A pivot for a hand-turned foam globe, two per globe, 40,000 a year. Distances are along the axis from the globe's centre:

- 14.7 mm: floor of a 1.6 mm hole in the foam, where the pin must seat.
- 28.5 mm: the globe's surface.
- 33 to 36 mm: a soft plastic (LDPE) collar with a 1.9 mm bore, pressed onto the pin. On the upper pin it sits 0.4 mm further in.
- 36 to 39 mm: a plywood plate with a 2.5 mm hole, in which the pin turns dry. The globe can lift by 0.4 mm, and the pin must not rub on the plate's outer face.

The plate must not fall off the outer end. A child pushes the pin in with a thumb. It carries 9.2 N along its axis and 2 N across it at the plate. It must not rust in a classroom.

A headed steel pin can do all of this in one piece, with a knurl rolled on its shank. Cold heading from wire wastes nothing and is quick at 40,000 a year; nickel plating keeps off rust.

The shank is 2 mm, which grips in the foam and runs freely in the plate. With 2 N at the plate's middle, 9 mm outside the foam, it sees 18 N mm, or about 23 MPa.

The collar passes the 9.2 N from the lower pin to its plate, and a smooth shank would not hold it. Friction would give about 20 N when new, but LDPE relaxes to a third or so, which leaves about 7 N: the collar would creep along the pin and the globe sink. So the shank has a rolled cross knurl, 2.15 mm across, from 4.1 to 6.7 mm below the head. There it lies inside the collar on both pins, stays out of the plate when the globe lifts, and still passes the plate's hole in assembly.

The LDPE settles between the knurl's teeth, and must shear before the collar can move. The knurl's surface is π × 2.15 × 2.6 = 17.6 mm². If the plastic fills only half of it, 9.2 N makes about 1 MPa, and LDPE bears about 5 MPa in shear. The model shows the knurl as a plain band, as wide as its crests.

The head's underside lies 39.7 mm out, 0.7 mm clear of the plate, so 0.3 mm remains when the globe lifts. From there to the hole's floor is 25 mm, the pin's length.

The head is 4.2 mm across, too big for the plate's hole and broad enough for a thumb. That is 2.1 wire diameters, formed in two blows. Its edges are rounded. The other end tapers to 1.5 mm over 0.8 mm: it enters the 1.6 mm hole easily, yet is blunt enough to seat on the floor.

The model, in CadQuery:

```python
"""Pin. Z = 0 is the underside of the head, 39.7 mm from the globe's centre; Z points outward."""

import cadquery as cq

PIN_D = 2
HEAD_D = 4.2
HEAD_H = 1.4
PIN_L, POINT_L, POINT_D = 25, 0.8, 1.5  # a blunt end with a lead-in
KNURL_D, KNURL_FROM, KNURL_TO = 2.15, 4.1, 6.7  # rolled cross knurl inside the collar, drawn as a plain band at its crests

pin = (
    cq.Workplane("XZ")
    .polyline([
        (0, -PIN_L), (POINT_D / 2, -PIN_L), (PIN_D / 2, POINT_L - PIN_L),
        (PIN_D / 2, -KNURL_TO), (KNURL_D / 2, -KNURL_TO), (KNURL_D / 2, -KNURL_FROM), (PIN_D / 2, -KNURL_FROM),
        (PIN_D / 2, 0),
        (HEAD_D / 2, 0), (HEAD_D / 2, HEAD_H), (0, HEAD_H),
    ])
    .close()
    .revolve(360, (0, 0, 0), (0, 1, 0))
)

# head: domed top edge, then the rim of the underside
pin = pin.faces(">Z").edges().fillet(0.9)
pin = (
    pin.edges("%CIRCLE")
    .filter(lambda e: abs(e.Center().z) < 0.01 and e.radius() > PIN_D)
    .fillet(0.4)
)

# neck, where the shank meets the head
pin = (
    pin.edges("%CIRCLE")
    .filter(lambda e: abs(e.Center().z) < 0.01 and abs(e.radius() - PIN_D / 2) < 0.01)
    .fillet(0.2)
)

result = pin
```
